Each motor of an eight-motor drone is screwed to a thin plate, which is then clamped to a face of an arm's end. With eight to a drone, 1,600 are needed a year, and one shape should fit every place.

From the motor axis, x outboard along the arm, in mm:
- The motor has four M2 holes on a 9 or a 12 mm circle, at 45° to the arm. Its screws go in from the arm side before the plate is fitted.
- The shaft's end and clip need a 5 mm opening.
- M2 screws clamp the plate to the arm at (14.3, 0) and (−20.5, ±4.4), and locate it.
- Thrust tries to pull the plate off the arm. Take 7 N, the pull of a whole motor pair.
- Motor wires run beside it, and a bared one mustn't short.

Four diagonal slots, 2.2 mm wide, cover both bolt circles, so one plate takes either motor. The outline is symmetrical about the arm's line and all cuts go through, so it also fits every tip, above or below.

It is routed from 1.5 mm phenolic laminate, an insulator. Held at its ends, the plate bends most at the motor axis: 7 × 14.3 × 20.5 / 34.8 = 59 N·mm. Beside the 5 mm shaft hole about 9 mm of width is left, so the stress is 59 / (9 × 1.5²/6) = 17 MPa, against about 100 for the laminate.

The clamp holes are 2.1 mm, close on the M2 screws, since these set the motor's place. A crescent window outboard and a 2.7 mm hole inboard complete it. The crescent's tight corners call for a small cutter.

The part in build123d (millimetres):

```python
"""Motor plate."""

from build123d import *

THIN_T = 1.5
M2_CLEAR = 2.2
M2_CLOSE = 2.1
MOTOR_CIRCLES = (9, 12)  # M2 bolt circles of 13xx to 15xx motors
SHAFT_D = 5
TIP_SCREWS = [(14.3, 0), (-20.5, 4.4), (-20.5, -4.4)]
WIRE_HOLE_X, WIRE_HOLE_D = -8, 2.7
TIP_OUTLINE = [(16.9, 3, 0.5), (3.2, 9, 1.5), (0.4, 6.4, 2.5), (-5, 9.6, 4), (-11.8, 3.9, 4), (-17.3, 4.4, 2), (-18.9, 6.9, 2), (-22.9, 6.9, 2)]
CRESCENT = [(10.4, 0, 2.5), (13, 3, 0.8), (8.4, 4.9, 0.8), (7.4, 0, 9)]


def outline(corners):
    """A polygon of (x, y, radius) corners."""
    area = sum(a[0] * b[1] - b[0] * a[1] for a, b in zip(corners, corners[1:] + corners[:1]))
    with BuildSketch() as sketch:
        Polygon(*[c[:2] for c in corners[:: 1 if area > 0 else -1]], align=None)
        for x, y, radius in corners:
            if radius:
                fillet(sketch.vertices().sort_by_distance((x, y, 0))[0], radius)
    return sketch.sketch


def about_x(half):
    return half + [(x, -y, r) for x, y, r in reversed(half) if y]


def cross_slots(inner, outer, width):
    """Four diagonal slots between two bolt circles."""
    with BuildSketch() as sketch:
        with PolarLocations((inner + outer) / 4, 4, start_angle=45):
            SlotCenterToCenter((outer - inner) / 2, width)
    return sketch.sketch


with BuildPart() as plate:
    extrude(outline(about_x(TIP_OUTLINE)), amount=THIN_T)
    extrude(cross_slots(*MOTOR_CIRCLES, M2_CLEAR), amount=THIN_T, mode=Mode.SUBTRACT)
    extrude(outline(about_x(CRESCENT)), amount=THIN_T, mode=Mode.SUBTRACT)
    Hole(SHAFT_D / 2)
    with Locations(*TIP_SCREWS):
        Hole(M2_CLOSE / 2)
    with Locations((WIRE_HOLE_X, 0)):
        Hole(WIRE_HOLE_D / 2)

result = plate.part
```
